A hollow motor turns a boom that already runs in two bearings of its own, so the motor's stator must be kept from turning without being forced out of line. The stator's top face is 35 mm across and has four M2.5 threads on a 19 mm circle, at 45° to x, round a turning tube of 9 mm. A slip ring with a 24 mm flange goes on the same four screws. Two fixed posts with M3 threads end level with that face, 32 mm from the axis and 36.25° from x, opposite each other. Peak torque is 0.15 N m, and the stator may sit 0.1 mm high or low. Forty are built a year.

Torque acts in the plane of the stator's face and the misfit acts across it, so a thin strip separates the two. I cut it from 0.3 mm stainless shim by laser.

A 25 mm disc lies under the slip ring's flange, and an 8 mm strip runs through it to both posts. Edgewise it is stiff: 0.15 N m puts 2.3 N on each post, which gives 15 MPa where the strip meets the disc. Flatwise it depends on which way the stator is out of place. If it sits low, each arm has about 17 mm free, from the slip ring's flange to the post, and gives at 8.5 N/mm, so 0.1 mm loads the bearings with under 2 N. If it sits high, each arm bends over the rim of the stator's face, has only about 12 mm free and gives at up to 24 N/mm, so 0.1 mm loads them with up to 5 N.

The post holes are 3.8 mm, for play along the strip, where it can't bend. The 13 mm centre hole clears the turning tube.

CAD program (OpenSCAD, mm):

```openscad
// Pan tether.

$fn = 96;

ISOLATOR_X = 45;
ISOLATOR_Y = 33;
TETHER_R = 32;
TETHER_T = 0.3;
PAN_STATOR_PCD = 19;
M3_CLEAR = 3.4;
M25_CLEAR = 2.9;

TETHER_ANGLE = atan2(ISOLATOR_Y, ISOLATOR_X);

module at_tether_posts() {
    for (a = [0, 180])
        rotate(TETHER_ANGLE + a) translate([TETHER_R, 0]) children();
}

module pan_tether() { // it holds the stator against turning, and gives along the axis
    linear_extrude(TETHER_T)
        difference() {
            union() {
                circle(12.5);
                hull() at_tether_posts() circle(d = 8);
            }
            circle(6.5);
            at_tether_posts() circle(M3_CLEAR / 2 + 0.2);
            for (a = [45 : 90 : 315])
                rotate(a) translate([PAN_STATOR_PCD / 2, 0]) circle(d = M25_CLEAR);
        }
}

pan_tether();
```
